An M3 bolt draws two plates of phenolic laminate together at the end of a quadcopter's arms. The arms are 12.5 mm deep and stand on edge between the plates, one on each side of the bolt. Without support the bolt would bend the plates into the gap.

Design the piece that takes its pull, up to 1,500 N. Measured from the bolt's axis, the nearest arm face is 3.85 mm away. The hole in the lower plate is 3.2 mm, the one in the upper plate 4.2 mm. The laminate bears about 130 MPa. The arms must still be gripped. Yearly need: 6,000.

A plain sleeve round the bolt is enough. Its length is 12.45 mm, 0.05 less than the arms, so the bolt nips the arms first and then presses on metal.

The diameter follows from the laminate. With 7 mm outside and 0.3 mm chamfers, the end face bears on a ring from 4.2 to 6.4 mm at the upper plate. That is 18 mm², and 1,500 N gives 82 MPa against 130. The sleeve still clears the arm faces by 0.35 mm.

I turn it from 6061-T6 bar, drill it 3.2 mm right through and anodise it. The bore is chamfered at both ends, so the bolt finds its way in from below.

The part in FreeCAD (millimetres):

```python
"""Pod spacer. Stands round the pod bolt and carries its preload from plate to plate."""

import FreeCAD as App
import Part
from FreeCAD import Vector

POD_GAP = 12.5
M3_CLEAR = 3.2
LEAD_IN = 0.3
STANDOFF_D = 7
POST_CHAMFER = 0.3
POD_NIP = 0.05  # the pod spacer is shorter than the arms are deep, so that the pod bolt nips the arms and then bears on it
POD_SPACER_L = POD_GAP - POD_NIP


def circles(shape, radius):
    """The circular edges of the given radius."""
    return [e for e in shape.Edges if isinstance(e.Curve, Part.Circle) and abs(e.Curve.Radius - radius) < 1e-6]


post = Part.makeCylinder(STANDOFF_D / 2, POD_SPACER_L)
post = post.makeChamfer(POST_CHAMFER, circles(post, STANDOFF_D / 2))
post = post.cut(Part.makeCylinder(M3_CLEAR / 2, POD_SPACER_L))
post = post.makeChamfer(LEAD_IN, circles(post, M3_CLEAR / 2))

result = post
Part.show(result)
```
